When the operator pulls back the carriage of a wood drilling machine, its frame runs against the head of an M8 x 40 cap screw. This part holds that head at the right height.

- The screw stands upright in a threaded hole through a 10 mm steel deck.
- The underside of its head must be 30 mm above the deck.
- The frame passes 32 mm above the deck and strikes the head from the front, about 35 mm up, with as much as 390 N.
- A steel rail runs 12.5 mm from the screw's axis.
- The head must not lean or work loose under repeated blows.
- Wood dust, indoors.
- Quantity: 300 a year.

A bare screw standing 30 mm out of the deck would bend at its thread with every blow. A tube around it, clamped by the screw, carries the bending through its wide foot.

The tube is 30 mm long, 16 mm outside and 8.4 mm inside. A blow gives 390 × 35 = 13,700 Nmm. The foot stays closed if the screw pulls with at least 13,700 × 146 mm² / 372 mm³ = 5.4 kN, and a well-tightened M8 screw of grade 8.8 gives more than twice that. At 16 mm the tube leaves 4.5 mm to the rail.

It is turned and parted off from free-cutting steel bar, with both ends square so that the screw is not bent as it tightens, and blackened. The 390 N passes through the screw's head, so the tube needs no hardening.

The model, in OpenSCAD:

```openscad
// Stop pillar. Raises the head of the rear stop to the roller frame

$fn = 96;

BUFFER_H = 30;

bore = 8.4;
d = 16;
length = BUFFER_H;

eps = 0.01;

difference() {
    cylinder(d = d, h = length);
    translate([0, 0, -eps])
        cylinder(d = bore, h = length + 2 * eps);
}
```
